This bracket carries a crew arm that swings beside a rail cart and locks in steps. Datum: the cart's upright side face, the pivot's vertical plane, and z = 0 at the arm's top.

- Pivot pin: 20 mm, upright, 72 mm out.
- Arm hub: 48 mm radius, 52 mm thick, with a 3 mm thrust flange above and below. An index plate on it rises to z 2.5.
- Lock: an M24 × 1.5 threaded nose 18 mm long, entering from above, 152 mm out.
- Stop pin: 12 mm, 128 mm out, from above.
- Side face: M10 screws from behind at 32 mm to either side, z 12 and −64; 8 mm dowels at z −26.
- The arm twists with 865 N m: 10.8 kN at the lock, or 15.4 kN at the stop.
- Six a year.

A fork holds the pivot pin at both ends, so the arm can't tilt it as it would a single lug. Its gap is 58.2 mm: the hub and its two flanges, plus 0.2 mm of play. Milling it from one 7075-T6 block lets both pin holes be reamed in line before the gap is cut.

Both lugs are 18 mm thick. The upper one runs on to 176 mm, because it carries the lock and the stop, and its thickness gives the lock's nose its full thread. It tapers toward the tip. The lower lug ends at 122 mm, since it holds only the pin.

The back is 16 mm thick and clears the turning hub by 8 mm. The M10 threads lie behind the lugs, so they can be 18 mm deep. At 865 N m the worst screws pull with about 5 kN each.

CAD program (build123d, mm):

```python
"""Arm bracket. x = 0 on the side beam. The upper lug reaches on, to carry the stop and the lock."""

import math
from build123d import *

DOWEL_D = 8
TOWER_THREAD = 24
ARM_T = 52
PIVOT_X, PIVOT_D, LUG_R, LUG_NOSE_R, LUG_T, BRACKET_BACK = 72, 20, 50, 24, 18, 16
BRACKET_BOLTS, BRACKET_DOWELS = [(y, z) for y in (-32, 32) for z in (-64, 12)], [(y, -26) for y in (-32, 32)]
BUSH_FLANGE_T = 3
END_PLAY = 0.2
LUG_LOW, LUG_HIGH = -ARM_T - BUSH_FLANGE_T, BUSH_FLANGE_T + END_PLAY
INDEX_R = 80
INDEX_STOP_R = 56
INDEX_STOP_D = 12
TIGHT = {d: round(d - (0.02 if d < 20 else 0.04), 2) for d in (3, 4, 5, 6, 8, 10, 12, 20)}  # undersize reamers for dowels
LEAD = 0.5  # lead-in chamfer
PITCH = {4: 0.7, 5: 0.8, 6: 1, 8: 1.25, 10: 1.5, 12: 1.75}
TAP_DRILL = {4: 3.3, 5: 4.2, 6: 5, 8: 6.8, 10: 8.5, 12: 10.2}
POINT = 0.3  # a drill's point, in diameters
X = Vector(1, 0, 0)
Z = Vector(0, 0, 1)


def outline(points, plane=Plane.XY):
    """A closed sketch through corners (x, y) or (x, y, r): r rounds that corner, a negative r chamfers it."""
    spots, corners, edges = [Vector(*p[:2]) for p in points], [], []
    for k, p in enumerate(points):
        r, here = p[2] if len(p) > 2 else 0, spots[k]
        back, on = (spots[k - 1] - here).normalized(), (spots[(k + 1) % len(spots)] - here).normalized()
        half = math.radians(back.get_angle(on)) / 2
        reach = r / math.tan(half) if r > 0 else -r
        middle = here + (back + on).normalized() * (r / math.sin(half) - r) if r > 0 else None
        corners.append((here + back * reach, middle, here + on * reach))
    for (a, middle, b), following in zip(corners, corners[1:] + corners[:1]):
        if (a - b).length > 1e-6:
            edges.append(Edge.make_three_point_arc(a, middle, b) if middle is not None else Edge.make_line(a, b))
        if (following[0] - b).length > 1e-6:
            edges.append(Edge.make_line(b, following[0]))
    face = Face(Wire(edges))
    return plane * (face if face.normal_at().Z > 0 else -face)


def section(points):
    """Half the section (r, z) of a piece that is turned about Z."""
    return outline(points, Plane.XZ)


def along(point, way):
    """A place at a point, with its z along a way."""
    return Plane(Vector(*point), z_dir=way).location


def sink(points, out, steps):
    """Cuts a round hole of steps (diameter, depth) at each point of a face that looks along out."""
    rim = [(0, -steps[0][1]), *[(d / 2, -depth) for d, depth in steps], *([(0, -steps[-1][1])] if steps[-1][0] else [])]
    tool = Solid.revolve(section(rim), 360, Axis.Z)
    add([along(p, out) * tool for p in points], mode=Mode.SUBTRACT)


def holes(points, out, d, depth, blind=False, above=0):
    sink(points, out, [(d, -above), (d, depth), *([(0, depth + POINT * d)] if blind else [])])


def seats(points, out, d, depth, both=False):
    """Bores with a lead-in."""
    sink(points, out, [(d + 2 * LEAD, 0), (d, LEAD), *([(d, depth - LEAD), (d + 2 * LEAD, depth)] if both else [(d, depth)])])


def thread_steps(m, depth):
    core, drilled = TAP_DRILL[m], depth + round(3 * PITCH[m])
    return [(m, depth), (core, depth), (core, drilled), (0, drilled + POINT * core)]


def tapped(points, out, m, depth):
    sink(points, out, [(m, 0), *thread_steps(m, depth)])


low, top, nose = LUG_LOW - LUG_T, LUG_HIGH + LUG_T, PIVOT_X + INDEX_R + LUG_NOSE_R
taper = math.asin((LUG_R - LUG_NOSE_R) / INDEX_R)
shoulder, apex = PIVOT_X + LUG_R * math.tan(taper / 2), PIVOT_X + LUG_R / math.sin(taper)
with BuildPart() as bracket:
    extrude(outline([(0, -LUG_R), (shoulder, -LUG_R, LUG_R), (apex, 0, LUG_NOSE_R), (shoulder, LUG_R, LUG_R), (0, LUG_R)], Plane.XY.offset(LUG_HIGH)), LUG_T)
    extrude(outline([(0, -LUG_R), (PIVOT_X + LUG_R, -LUG_R, LUG_R), (PIVOT_X + LUG_R, LUG_R, LUG_R), (0, LUG_R)], Plane.XY.offset(low)), LUG_HIGH - low)
    extrude(outline([(BRACKET_BACK, LUG_LOW, 8.5), (nose, LUG_LOW), (nose, LUG_HIGH), (BRACKET_BACK, LUG_HIGH, 8.5)], Plane.XZ), LUG_R, both=True, mode=Mode.SUBTRACT)
    seats([(PIVOT_X, 0, top)], Z, PIVOT_D, top - low)
    holes([(PIVOT_X + INDEX_R, 0, top)], Z, TOWER_THREAD, LUG_T)
    seats([(PIVOT_X + INDEX_STOP_R, 0, top)], Z, TIGHT[INDEX_STOP_D], LUG_T)
    tapped([(0, y, z) for y, z in BRACKET_BOLTS], -X, 10, 18)
    seats([(0, y, z) for y, z in BRACKET_DOWELS], -X, TIGHT[DOWEL_D], BRACKET_BACK)

result = bracket.part
```
